This is the front housing of a robot's forearm: it joins the forearm tube to the reducer that rolls the wrist, and passes on 29.4 kN m of torque, 58 in an emergency stop, with 60 kN m of bending. From its rear face, the datum, the tube offers a 560 mm spigot 8 mm high on a face 644 mm across; the reducer goes in from the rear, its 550 mm flange seating at 245 mm with twenty-four M16 screws on a 500 mm circle and its 460 mm body running on to 350 mm. A turning collar, 390 mm across, follows from 360 to 473 mm and needs a seal of 390 x 430 x 20 mm against dust and water jets, with the room behind it open to greasing from above; 30 are needed a year.

The reducer's flange sets the girth. Outside it the drum is 640 mm across with a 22 mm wall. Bending gives that section only 60 kN m / 6.4 million mm³ = 9 MPa, so castability and stiffness set the wall, not strength.

Ductile iron suits a hollow, stepped round body at this number. It is sand-cast lying down: the round skin leaves the mould by itself, and cores form the flat end faces. Both ends are then machined.

The rear rim is thickened inward for twenty-four M16 threads on a 608 mm circle. By friction they hold about 140 kN m, more than twice the emergency torque. An inner step takes the reducer's flange, and a 460 mm bore centres its body.

Ahead of the reducer the drum tapers to a 472 mm nose. The seal sits there, sunk 8 mm below the end at 475 mm. Two plugged M20 holes on top lead into the room behind it.

CAD program (CadQuery, mm):

```python
"""Forearm drum, along x from the elbow's axis, with z up. Its rear face, the datum, lies at x = 840."""

import math
import cadquery as cq

FOREARM = 1745
STOCK = 4
LEAD_IN = 1
SEAT_GRIP = 0.04
OUTPUT_PROUD = 10
J4_UNIT_FLANGE = (550, 60)  # diameter, thickness
J4_UNIT_BODY = (460, 105)  # diameter, length beyond the flange
J4_UNIT_SCREWS = (16, 500, 24)  # thread, circle, count
DRUM_SEAL = (390, 430, 20)
PLUG = (20, 18)  # diameter and depth of the thread
PLUG_BOSS, PLUG_WAY = 46, (16, 72)  # diameter and depth of the way through the wall under a plug
TUBE_END = 840
DRUM_PILOT = 560
DRUM_SCREWS = (16, 608, 24)  # thread, circle, count
SCREW_DEPTH = 34
DRUM_END, DRUM_SEAL_SUNK = 1315, 8
WRIST_REAR = -545  # from the wrist centre
J4_FLANGE = FOREARM + WRIST_REAR - (J4_UNIT_FLANGE[1] + J4_UNIT_BODY[1] + OUTPUT_PROUD)
DRUM_STEP = J4_FLANGE + J4_UNIT_FLANGE[1]
DRUM_SKIN = [(0, TUBE_END), (320, TUBE_END), (320, 1146, 14), (288, 1156, 10), (236, 1300, 60), (236, DRUM_END), (0, DRUM_END)]
DRUM_ROOM = [(0, 770), (DRUM_PILOT / 2 - STOCK, 770), (DRUM_PILOT / 2 - STOCK, 858), (283, 862), (283, 895), (298, 915, 10), (298, DRUM_STEP - STOCK, 8), (J4_UNIT_BODY[0] / 2 - STOCK, DRUM_STEP - STOCK), (J4_UNIT_BODY[0] / 2 - STOCK, DRUM_STEP + 18), (235, DRUM_STEP + 22),
             (235, DRUM_STEP + 42), (266, DRUM_STEP + 46, 8), (236, 1215), (204, 1275), (204, 1380), (0, 1380)]
DRUM_PLUGS = [((1165, 0), 312), ((1250, 0), 280)]


def turned(corners):
    """A half section of (radius, level) points, revolved about x; a third number rounds that corner."""
    spots = [cq.Vector(c[1], c[0], 0) for c in corners]
    profile = cq.Workplane("XY").moveTo(spots[0].x, spots[0].y)
    for k in range(1, len(corners)):
        here = spots[k]
        if len(corners[k]) < 3:
            profile = profile.lineTo(here.x, here.y)
            continue
        radius = corners[k][2]
        back = (spots[k - 1] - here).normalized()
        on_ = (spots[(k + 1) % len(spots)] - here).normalized()
        half = back.getAngle(on_) / 2
        leg = radius / math.tan(half)
        start, end = here + back * leg, here + on_ * leg
        middle = here + (back + on_).normalized() * (radius / math.sin(half) - radius)
        profile = profile.lineTo(start.x, start.y).threePointArc((middle.x, middle.y), (end.x, end.y))
    return profile.close().revolve(360, (0, 0, 0), (1, 0, 0))


def bore(way, mouth, d, depth):
    """A fitting bore from its mouth inward, with a lead-in; way is the side it opens to, 1 or -1 along x."""
    r, floor = d / 2, mouth - way * depth
    return turned([(0, floor), (r, floor), (r, mouth - way * LEAD_IN), (r + LEAD_IN, mouth),
                   (r + LEAD_IN, mouth + way * 0.5), (0, mouth + way * 0.5)])


def tapped(level, screws):
    """A circle of screw holes from a rear face, half a step off its axes."""
    thread, circle, count = screws
    return (cq.Workplane("YZ", origin=(level - 0.5, 0, 0))
            .polarArray(circle / 2, 180 / count, 360, count)
            .circle(thread / 2).extrude(SCREW_DEPTH + 0.5))


form = turned(DRUM_SKIN)
for at, top in DRUM_PLUGS:
    form = form.union(cq.Workplane("XY", origin=(*at, 200)).circle(PLUG_BOSS / 2).extrude(top + STOCK - 200))

part = form.cut(turned(DRUM_ROOM))

# pilot on the tube
part = part.cut(bore(-1, TUBE_END, DRUM_PILOT, 23))

# seat and pilot of the reducer
part = part.cut(cq.Workplane("YZ", origin=(DRUM_STEP, 0, 0)).circle(J4_UNIT_FLANGE[0] / 2 + 3).extrude(-STOCK - 1))
part = part.cut(bore(-1, DRUM_STEP, J4_UNIT_BODY[0], 22))

# seat of the seal
part = part.cut(bore(1, DRUM_END, DRUM_SEAL[1] - SEAT_GRIP, DRUM_SEAL[2] + DRUM_SEAL_SUNK))

# plug seats, threads and ways
for at, top in DRUM_PLUGS:
    seat = cq.Workplane("XY", origin=(*at, top))
    part = part.cut(seat.circle(PLUG_BOSS / 2 + 3).extrude(12))
    part = part.cut(seat.circle(PLUG[0] / 2).extrude(-PLUG[1]))
    part = part.cut(seat.circle(PLUG_WAY[0] / 2).extrude(-PLUG_WAY[1]))

# tube screws and reducer screws
part = part.cut(tapped(TUBE_END, DRUM_SCREWS))
part = part.cut(tapped(DRUM_STEP, J4_UNIT_SCREWS))

result = part
```
